- Cushions the right thigh in a rigid cuff that passes force from a walking exoskeleton.
- The cuff is a U, open to the front: 50 mm inside corner radii, a 40 mm flat back, straight sides of 36 mm (outer) and 20 mm (inner). It is 130 mm high.
- Its knee-side edge is cut back by 48 mm across the back and the outer corner, where the shin's cuff comes when the knee bends. The cut starts on the outer side, 22 to 30 mm from the front edge, and runs out round the inner corner.
- Two M5 screws in the outer side must stay reachable with a 3 mm key: 6 and 23 mm from the front edge, 11 mm from mid-height toward the knee. Their heads, 9.5 mm wide, stand 2.75 mm out of the metal under the pad.
- Four rivet heads, 7 mm wide and 2.4 mm high, stand there too: two in each side, 10 mm from its front edge and 39 mm above and below mid-height.
- The thigh needs at least 125 mm of width.
- Push from the cuff: up to 370 N for a moment.
- Worn over clothes for hours; has to come out for washing.
- 60 a year.

Pressure and room pull against each other: thicker foam is kinder but takes width from the thigh. At 6 mm, with 1 mm of hook tape behind it on either side, 126 mm remains inside. Across the back the pad is 85 mm high, so 370 N spreads to about 35 kPa at its peak.

It is cut from cloth-faced foam and shaped over a warm form. The bends then stay in the pad, with a 44 mm inside radius, and it lies in the cuff without wrinkles. Moulded hook tape on the cuff, 1 mm thick at most, grips the pad's own loop cloth, so it peels out for washing. Common hook and loop, about 2.5 mm thick when shut, would leave the thigh only 123 mm.

Elsewhere the pad is 136 mm high and stands 3 mm past the metal at top and bottom, which keeps the hard edge off the leg. In the cut-back it ends level with the cuff, because foam there would be pinched by the shin's cuff. The cut rises in a curve round the inner corner. Two 5 mm holes let the key reach the screws with the pad in place.

Against a flat back, the screw and rivet heads would press up to 1.75 mm into the pad past the hook tape and make hard spots against the thigh. So the back has pockets 2 mm deep, pressed in while it is warm: 11 mm wide at the two screws and 14 mm at the four rivets. The rivets need the wider ones because the tape takes 3 mm off the way round the two corners: with the key holes over the screws, the pad's inner side sits that much further forward. The front screw's pocket leaves only 0.5 mm of foam at the pad's edge, which may be pressed flat with it.

The model, in FreeCAD:

```python
"""Right thigh cuff pad."""

import FreeCAD as App
import Part
from FreeCAD import Vector
from math import cos, pi, radians, sin, sqrt, tan

CUFF = {"thigh": (74, 130, 39, 16)}
CUFF_SIDE = 18
CUFF_FLAT = 40
SHELL_T = 4
PAD_T = 6
SCALLOP = 48  # in the back of the thigh cuff, where the shin cuff comes when the knee is bent
THIGH_CUFF_X = 152
CARRIER_X = 141
BAR_SCREWS = (-5, 12)
RIVET_EDGE = 10
SCREW_POCKET, RIVET_POCKET, POCKET_DEPTH = 11, 14, 2  # the heads stand up to 1.75 out of the hook tape


def outline(*corners, z=0):
    """A face at height z through corners (x, y) or (x, y, radius)."""
    points, ends = [Vector(c[0], c[1], z) for c in corners], []
    for k, (p, c) in enumerate(zip(points, corners)):
        if len(c) < 3:
            ends.append((p,))
            continue
        r = c[2]
        a = (points[k - 1] - p).normalize()
        b = (points[(k + 1) % len(points)] - p).normalize()
        half = a.getAngle(b) / 2
        middle = (a + b).normalize()
        ends.append((p + a * (r / tan(half)), p + middle * (r / sin(half) - r), p + b * (r / tan(half))))
    edges = []
    for before, here in zip(ends[-1:] + ends, ends):
        if (here[0] - before[-1]).Length > 1e-6:
            edges.append(Part.LineSegment(before[-1], here[0]).toShape())
        if len(here) > 1:
            edges.append(Part.Arc(*here).toShape())
    return Part.Face(Part.Wire(edges))


def cuff_screws():
    return [(CUFF_SIDE - y, THIGH_CUFF_X - CARRIER_X) for y in BAR_SCREWS]


def cuff_pad():
    """The left thigh's has the knee toward +y.

    The key reaches the shell's screws through it.
    """
    reach, length, _, bias = CUFF["thigh"]
    t = PAD_T
    half = length / 2 + 3
    low = length / 2 - SCALLOP
    side = 2 * CUFF_SIDE
    r = reach - CUFF_FLAT / 2 - SHELL_T - t
    back = side + r + t
    z1 = r + t
    z2 = z1 + CUFF_FLAT
    top = z2 + r + t

    outer = outline(
        (0, -half, 12), (side, -half), (side, low),
        (side - 6, low, 6), (side - 14, half, 10), (0, half, 12),
    ).extrude(Vector(0, 0, t))
    for x, y in cuff_screws():
        outer = outer.cut(Part.makeCylinder(5 / 2, t + 2, Vector(x, y, -1)))

    section = Part.Face(Part.makePolygon([
        Vector(side, -half, 0), Vector(side, low, 0),
        Vector(side, low, t), Vector(side, -half, t), Vector(side, -half, 0),
    ]))
    lower_bend = section.revolve(Vector(side, 0, z1), Vector(0, -1, 0), 90)

    flat = Part.makeBox(t, low + half, CUFF_FLAT, Vector(back - t, -half, z1))

    # the scallop's edge is an arc in the flat blank, wrapped round the upper bend
    bend_length = pi / 2 * (r + t / 2)
    rise = half - low
    arc_r = (bend_length ** 2 + rise ** 2) / (2 * rise)
    sections = []
    for k in range(13):
        angle = radians(90 * k / 12)
        y = low + arc_r - sqrt(arc_r ** 2 - (bend_length * k / 12) ** 2)
        x_out, z_out = side + (r + t) * cos(angle), z2 + (r + t) * sin(angle)
        x_in, z_in = side + r * cos(angle), z2 + r * sin(angle)
        sections.append(Part.makePolygon([
            Vector(x_out, -half - 5, z_out), Vector(x_out, y, z_out),
            Vector(x_in, y, z_in), Vector(x_in, -half - 5, z_in),
            Vector(x_out, -half - 5, z_out),
        ]))
    upper_bend = Part.makeLoft(sections, True, False)
    # trim the loft to a plane side
    upper_bend = upper_bend.common(
        Part.makeBox(r + t + 20, 2 * half + 10, r + t + 20, Vector(side - 10, -half, z2 - 10))
    )

    inner = outline(
        (bias, -half, 12), (side, -half), (side, half), (bias, half, 12), z=top - t
    ).extrude(Vector(0, 0, t))

    return outer.multiFuse([lower_bend, flat, upper_bend, inner]).removeSplitter()


def make_left_thigh_cuff_pad():
    """Pockets in its back take the heads of the shell's screws and rivets."""
    reach, _, strap, bias = CUFF["thigh"]
    top = 2 * (reach - SHELL_T)
    pockets = [
        Part.makeCylinder(SCREW_POCKET / 2, POCKET_DEPTH, Vector(x, y, 0))
        for x, y in cuff_screws()
    ]
    for y in (-strap, strap):
        pockets.append(Part.makeCylinder(RIVET_POCKET / 2, POCKET_DEPTH, Vector(RIVET_EDGE, y, 0)))
        pockets.append(Part.makeCylinder(
            RIVET_POCKET / 2, POCKET_DEPTH, Vector(bias + RIVET_EDGE, y, top - POCKET_DEPTH)
        ))
    pad = cuff_pad()
    for pocket in pockets:
        pad = pad.cut(pocket)
    return pad


piece = make_left_thigh_cuff_pad()

result = piece.mirror(Vector(0, 0, 0), Vector(0, 1, 0))
Part.show(result)
```
